Pushed over the end of a drone's skid, this foot is what touches the ground. The skid is a level tube of 20 mm outside diameter, open at its end; counted inward from that end, the nearest other piece is a leg joint that starts at 158 mm and has a radius of 13 mm about the same axis, which must stay off a flat floor when the aircraft stands. Each foot takes 206 N in a hard landing, slides over stubble and tarmac, and must not come off or let mud into the tube. It meets sun, pesticide and rinse water, and 8,000 are needed a year.

The foot has to grip, cushion and close the tube, so it is one piece of EPDM rubber, which stands up to sun and water. It is compression moulded on a core pin that forms the blind bore.

The bore is 19.5 mm for the 20 mm tube. That 2.5 percent of stretch over about 52 mm of length holds the pad without glue, and a slightly wider mouth helps it start.

Near the tube's end a belt 12 mm wide has a radius of 15.5 mm. It puts 5.5 mm of rubber under the tube and holds the leg joint 2.5 mm off the floor. From the belt the outside tapers inward along the skid, so that stubble slides past and the rubber can stretch on more easily.

The closed end is 9 mm thick and rounded, for sliding landings.

The model, in build123d:

```python
"""Skid pad, stood upright: z = 0 is the tube's end, and the skid runs from there toward -z."""

from build123d import *

STRETCH = 0.025  # rubber over its tube
PAD_R = 15.5
LEG_D = 20
PAD_GRIP = 52
PAD_BELT = 16
PAD_NOSE = 9

bore = LEG_D / 2 * (1 - STRETCH)
with BuildPart() as pad:
    with BuildSketch(Plane.XZ):
        with BuildLine():
            Polyline((0, PAD_NOSE), (0, 0), (bore, 0), (bore, 1 - PAD_GRIP), (bore + 0.6, -PAD_GRIP), (bore + 2.4, -PAD_GRIP), (PAD_R, -PAD_BELT), (PAD_R, -4))
            RadiusArc((PAD_R, -4), (PAD_R - PAD_NOSE - 4, PAD_NOSE), -PAD_NOSE - 4)
            Line((PAD_R - PAD_NOSE - 4, PAD_NOSE), (0, PAD_NOSE))
        make_face()
    revolve()

result = pad.part
```
